Needed at 600 a year, this is the turning body of a robot's drive wheel, with the motor's magnets inside it and the tyre outside. Twenty magnets, each 14 mm wide, 3 mm thick and 30 mm long, are glued against a 104 mm bore, centred along its length, and the ring must carry their flux from pole to pole. A cover closes each end, centred by a spigot in the same bore and with six 3.4 mm holes on a 110 mm circle; the faces under the covers are 46 mm apart. The rubber tyre is 140 mm outside and needs at least 10 mm of rubber, and the wheel transmits 9 N m and carries about 210 N on indoor floors.

Because the ring closes the magnetic circuit it has to be steel, and plain S235 tube is enough. Magnets and both covers sit in the same 104 mm bore, so it is bored right through in one chucking and everything centred by it runs true.

The outside is 116 mm, which gives a 6 mm wall and leaves 12 mm of rubber. Each magnet sends half its flux each way round. With about 1 T in the gap, 7 mm of magnet feeds 6 mm of wall, or roughly 1.2 T, below saturation.

The same wall takes the covers' screws. Six M3 threads in each end, on the 110 mm circle, have 1.5 mm of steel on either side. They are 7 mm deep, so the full thread ends before the magnets begin, 8 mm in.

The outside stays a plain cylinder, because the tyre is bonded to it. A 0.5 mm chamfer at each end of the bore leads the spigots in.

CAD program (CadQuery, mm):

```python
"""Rotor ring. The magnets' back iron and the wheel's rim."""

from math import cos, radians, sin
import cadquery as cq


def around(r, angles):
    """Points on a circle, by their angle from -y towards +x."""
    return [(r * sin(radians(a)), -r * cos(radians(a))) for a in angles]


pitch = {3: 0.5, 4: 0.7, 5: 0.8, 6: 1, 8: 1.25, 10: 1.5}
tap_drill = {3: 2.5, 4: 3.3, 5: 4.2, 6: 5, 8: 6.8}
run_out = 3  # pitches drilled beyond a blind thread
lead_in = 0.5
tyre_w = 46
ring_r, ring_bore_r = 58, 52
ring_screws = around(55, range(0, 360, 60))
ring_thread = 7


def tap(m, depth):
    """A blind thread going up from the origin, with its tap drill's run-out and point."""
    d = tap_drill[m]
    drilled = depth + run_out * pitch[m]
    return (
        cq.Workplane("XZ")
        .polyline([
            (0, 0),
            (m / 2, 0),
            (m / 2, depth),
            (d / 2, depth),
            (d / 2, drilled),
            (0, drilled + 0.3 * d),
        ])
        .close()
        .revolve(360, (0, 0), (0, 1))
    )


ring = (
    cq.Workplane("XY")
    .workplane(offset=-tyre_w / 2)
    .circle(ring_r)
    .circle(ring_bore_r)
    .extrude(tyre_w)
    .edges(cq.selectors.RadiusNthSelector(0))
    .chamfer(lead_in)
)

thread = tap(3, ring_thread).translate((0, 0, -tyre_w / 2))
for tool in (thread, thread.mirror("XY")):
    holes = (
        cq.Workplane("XY")
        .pushPoints(ring_screws)
        .eachpoint(lambda loc: tool.val().moved(loc))
    )
    ring = ring.cut(holes)

result = ring
```
